Eight places on each bed frame need a welded ear that holds a fixed pivot bolt, so 32,000 a year. One design should serve them all.

The bolt has an M8 thread and a 12 mm shoulder. The shoulder is pulled tight against one face of the ear by a lock nut on the other. A bush with a 22 mm flange turns beside that face.

Measured from the bolt's axis, the ear either butts on the face of a 30 mm wide steel tube 45 mm away, or lies flat against a tube that begins 16 to 20 mm away and ends 46 to 50 mm away.

The moving part loads the bolt with up to 1,500 N, in any direction across its axis, 5 mm from the face under the shoulder. The frame is powder coated after welding.

At 32,000 a year this is a blanked and pierced part: S355 plate, 4 mm thick, tumbled to take off the burrs, then welded and coated with its frame.

It is a plain strap with an 8.5 mm hole, 45 mm from hole to welded end. That length reaches the far tube face and also laps 25 mm or more onto the tubes that it lies against. The width of 28 mm backs the whole 22 mm bush flange, and comes within 1 mm of both side walls of a 30 mm tube. The corners of the welded end are rounded at 2.5 mm, so only 23 mm of it touches the tube; the weld must run round them and fill them out to the full width, so that it does not push on an unsupported middle.

Sideways, 1,500 N at 45 mm gives 67.5 Nm on 523 mm³, or 129 MPa. Acting 7 mm beside the plate's middle, it also twists the plate, with 77 MPa of shear: about 185 MPa together. A slanting load also bends it out of its plane, and brings it to about 220, of 355, with all the peaks taken at one point. The free end is rounded at 13 mm, so no corner sticks out beside the moving part.

CAD program (CadQuery, mm):

```python
"""Pivot lug."""

import cadquery as cq

PLATE = 4
LUG_W = 28
LUG_L = 45
BOLT_HOLE = 8.5

half = LUG_W / 2

# Flat steel about z = 0
result = (
    cq.Workplane("XY")
    .box(half + LUG_L, LUG_W, PLATE, centered=(False, True, True))
    .translate((-half, 0, 0))
    .edges("|Z and <X")
    .fillet(half - 1)
    .edges("|Z and >X")
    .fillet(2.5)
    .cut(cq.Workplane("XY").circle(BOLT_HOLE / 2).extrude(PLATE, both=True))
)
```
